We need the sliding half of an adjustable steering link, 25 a year. The link ties the two front wheels of a field machine together and is reset by hand when the track changes.

All positions are from the nut face at this half's outer end:
- A ball joint with a male M16 thread screws 24 mm into that end.
- The part slides in a tube of 31 mm bore. At the narrowest track the tube's blind end lies at 784 mm.
- An M10 cross bolt through the tube locks the setting. It crosses at 56 mm at the narrowest track and moves 140 mm inward for each of five wider ones.
- Compression is 20 kN, with ball centres up to 1,596 mm apart.
- Soil and water get into the tube.

A solid 30 mm bright bar of S355 fits the 31 mm bore without machining its outside. Over the longest span it buckles at about π² x 205,000 x 39,800 / 1,596² = 32 kN, so 20 kN leaves a margin of 1.6.

The bar is sawn to 782 mm, 2 mm short of the blind end. Six cross holes of 10.2 mm, from 56 to 756 mm in steps of 140 mm, give the six tracks. At a hole about 400 mm² remain, which is 50 MPa.

The M16 thread is 28 mm deep, enough for the joint's 24 mm, and its drilled hole ends before the first cross hole. Zinc plating protects the bar, since paint would scrape off as it slides.

CAD program (CadQuery, mm):

```python
"""Tie rod."""

import math
import cadquery as cq


def tan(degrees):
    return math.tan(math.radians(degrees))


PITCH = {3: 0.5, 4: 0.7, 5: 0.8, 6: 1, 8: 1.25, 10: 1.5, 12: 1.75, 16: 2, 20: 2.5}
WHEELBASE = 2110
TRACK_STEP, TRACK_STEPS = 70, 5  # on each side: tracks from 1500 to 2200
KINGPIN_X = 490
STEER_ARM = 180
STEER_IN = round(STEER_ARM * KINGPIN_X / WHEELBASE)  # Ackermann: the arms point at the middle of the rear axle
TIE_ROD_D = 30
TIE_ROD_THREAD = 28
TIE_PLUG_L = 28
TIE_BOLT_AT = 56
TIE_BOLT_HOLE = 10.2
ROD_END_OUT = 42


def tapped(size, depth):
    """A blind thread up from the origin, drilled three pitches deeper, to the drill's point."""
    drill = round(size - PITCH[size] + 0.01, 1)
    drilled = depth + 3 * PITCH[size]
    return (
        cq.Workplane("XZ")
        .polyline([
            (0, 0),
            (size / 2, 0),
            (size / 2, depth),
            (drill / 2, depth),
            (drill / 2, drilled),
            (0, drilled + drill / 2 / tan(59)),
        ])
        .close()
        .revolve(360, (0, 0), (0, 1))
    )


TIE_ROD_L = 2 * (KINGPIN_X - STEER_IN - ROD_END_OUT)  # between the jam nuts, at the narrowest track

bolt_holes = (
    cq.Workplane("YZ")
    .pushPoints([(0, TIE_BOLT_AT + 2 * TRACK_STEP * k) for k in range(TRACK_STEPS + 1)])
    .circle(TIE_BOLT_HOLE / 2)
    .extrude(TIE_ROD_D, both=True)
)

# it slides in the tie tube, and has a hole for each track
bar = (
    cq.Workplane("XY")
    .circle(TIE_ROD_D / 2)
    .extrude(TIE_ROD_L - TIE_PLUG_L - 2)
    .cut(tapped(16, TIE_ROD_THREAD))
    .cut(bolt_holes)
)

result = bar
```
